This part holds a soldering iron's tilting clamp out in front of a machine's head, and sets how far forward the iron stands.

- Datum: the pivot axis, which runs front to back, and the clamp's rear face, which this part meets.
- The clamp's pivot pin is 7.96 mm thick and enters 14 mm. It has a notch, 3.6 mm long and centred 10 mm in, down to a flat 2 mm off the axis. The tilt must stop at 30 degrees each way and lock anywhere between.
- Behind, it rests on a bar 19 mm deep, in a seat 19.15 mm wide, 7 mm below the axis. The bar's vertical M5 thread is 36.5 mm behind the clamp in the middle setting.
- Setting range: 12 mm forward and back.
- Worst load: 62 N upward on the iron, 23 mm in front of the clamp's rear face.
- Yearly need: 1,200.

A 19 x 14 mm bar fills the seat and puts the pivot at mid-height, with 3 mm of metal above and below the 8 mm bore. One slot, 5.5 mm wide with its end centres 23.5 mm apart, gives the travel.

Fully forward, the iron is 71.5 mm from the screw. The section beside the slot, 13.5 x 14 mm, then carries 62 x 71.5 = 4.4 N m at 10 MPa, so 6061 does well. The slot begins 6.5 mm behind the end of the pivot bore, and the bar is 70 mm long.

For the tilt stop, a 2.5 mm pin stands upright 10 mm in and 4.7 mm beside the axis, so that it cuts into the bore and meets the edges of the notch's flat at 30 degrees each way. Its hole is reamed before the bore, while the drill still has metal all round. An M4 set screw from the side locks the pivot.

The part in CadQuery (millimetres):

```python
"""Arm."""

from math import acos, cos, radians
import cadquery as cq

CLEAR = {3: 3.4, 4: 4.5, 5: 5.5, 6: 6.6}
PIN_GRIP = 0.02  # holes for m6 pins are reamed this much under
COLUMN_X = 195
RAIL_BED = 1
RAIL_X = COLUMN_X + RAIL_BED
RUNNER_H = 24
CARRIAGE_T = 12
CARRIAGE_X = RAIL_X - RUNNER_H - CARRIAGE_T
BAR_T = 19
BAR_X = CARRIAGE_X - BAR_T
SLOT_PLAY = 0.25
IRON_X = 91
CLAMP_REAR = 23
ARM_X, ARM_L, ARM_W, ARM_H, REACH = IRON_X + CLAMP_REAR, 70, 19, 14, 12
ARM_BOLT_X = BAR_X + BAR_T / 2
PIVOT_D = 8
PIVOT_L = 14
PIVOT_FLAT = 2
TILT = 30
TILT_SCREW_X, TILT_PIN_X, TILT_PIN_D = 5, 10, 2.5
TILT_PIN_Y = TILT_PIN_D / 2 + PIVOT_D / 2 * cos(acos(2 * PIVOT_FLAT / PIVOT_D) - radians(TILT))

arm = (
    cq.Workplane("XY")
    .box(ARM_L, ARM_W, ARM_H, centered=(False, True, True))
    .copyWorkplane(cq.Workplane("XY", origin=(ARM_BOLT_X - ARM_X, 0, -ARM_H / 2)))
    .slot2D(2 * (REACH - SLOT_PLAY) + CLEAR[5], CLEAR[5])
    .cutBlind(ARM_H)
    .copyWorkplane(cq.Workplane("YZ"))
    .circle(PIVOT_D / 2)
    .cutBlind(PIVOT_L + 0.5)
    .copyWorkplane(cq.Workplane("YZ"))
    .circle((PIVOT_D - 0.2) / 2)
    .cutBlind(PIVOT_L + 1.5)
    .copyWorkplane(cq.Workplane("XZ", origin=(TILT_SCREW_X, 0, 0)))
    .circle(4 / 2)
    .cutBlind(ARM_W)
    .copyWorkplane(cq.Workplane("XY", origin=(TILT_PIN_X, TILT_PIN_Y, -ARM_H / 2)))
    .circle((TILT_PIN_D - PIN_GRIP) / 2)
    .cutBlind(ARM_H)
)

result = arm
```
